A caulking gun's cartridge holder turns on this part, which ties it to the frame against 1,500 N of forward pull. Datum: the frame's front face.

Stacked on that face are a plastic ring 2.5 mm thick, the holder's floor of 1.5 mm and a steel washer of 3 mm, all with 17.2 mm holes. On top goes a wave washer, 17.5 x 27 mm, which needs a gap of 0.9 mm to press properly. The frame offers an M14 x 1 thread, 18 mm deep, relieved to 14.5 mm at its mouth.

The gun's 8 mm rod slides through the middle. A spring, 12 mm outside and 9.6 mm inside, bears on the rear end, 16 mm behind the face. The part goes in through the holder's 55 mm side opening; a tool reaches it only from the front, through a 22 mm one. Turning the holder must never loosen it. 100,000 a year.

If the part clamped the holder, every turn of the holder would work it loose. So it is a shoulder screw. The 16.8 mm shoulder is tightened hard against the frame, and the holder turns on it with 0.2 mm of play all round. At full pull the turning holder still drags on the head through the washers, with about 3 N·m (1,500 N x 0.2 friction x 11 mm), so thread locker secures the thread. The shoulder's length is the stack plus the gap: 2.5 + 1.5 + 3 + 0.9 = 7.9 mm.

The head is 28 mm across, to cover the wave washer, and 4 mm thick. A 10 mm hexagon socket, 6 mm deep, takes a long key from the front.

An 8.2 mm bore guides the rod, with a 0.5 mm lead-in at the rear. Round it the M14 x 1 thread keeps about 75 mm² at its root, or 20 MPa at 1,500 N, so mild steel is enough. C10C is cold formed in three blows, the web is pierced and the thread rolled, which wastes far less metal than turning a 28 mm bar. Zinc plating finishes it.

CAD program (FreeCAD, mm):

```python
"""Retainer. A hollow shoulder screw: the cartridge holder turns on it, the rod slides in it and the drive spring bears on its end."""

import math
import FreeCAD as App
import Part
from FreeCAD import Vector

GUIDE_D = 8.2
SHEET_T = 1.5
RING_T = 2.5
WASHER_T = 3
WAVE_GAP = 0.9
RETAINER_D = 14
RETAINER_L = 16
SHOULDER_D = 16.8
HEAD_D = 28
HEAD_H = 4
SOCKET_AF, SOCKET_DEPTH, LEAD_IN = 10, 6, 0.5  # for a long 10 mm hexagon key, through the holder's 22 mm front opening
SHOULDER_L = RING_T + SHEET_T + WASHER_T + WAVE_GAP

socket_r = SOCKET_AF / 2 / math.cos(math.pi / 6)
corners = [
    Vector(
        socket_r * math.cos(i * math.pi / 3),
        socket_r * math.sin(i * math.pi / 3),
        SHOULDER_L + HEAD_H,
    )
    for i in range(6)
]
socket = Part.Face(Part.makePolygon(corners + corners[:1])).extrude(Vector(0, 0, -SOCKET_DEPTH))

bottom = Vector(0, 0, -RETAINER_L)
shank = Part.makeCylinder(RETAINER_D / 2, RETAINER_L, bottom)
shoulder = Part.makeCylinder(SHOULDER_D / 2, SHOULDER_L)
head = Part.makeCylinder(HEAD_D / 2, HEAD_H, Vector(0, 0, SHOULDER_L))
bore = Part.makeCylinder(GUIDE_D / 2, RETAINER_L + SHOULDER_L + HEAD_H, bottom)
lead_in = Part.makeCone(GUIDE_D / 2 + LEAD_IN, GUIDE_D / 2, LEAD_IN, bottom)

screw = shank.fuse(shoulder).fuse(head).cut(socket).cut(bore).cut(lead_in).removeSplitter()

result = screw
Part.show(result)
```
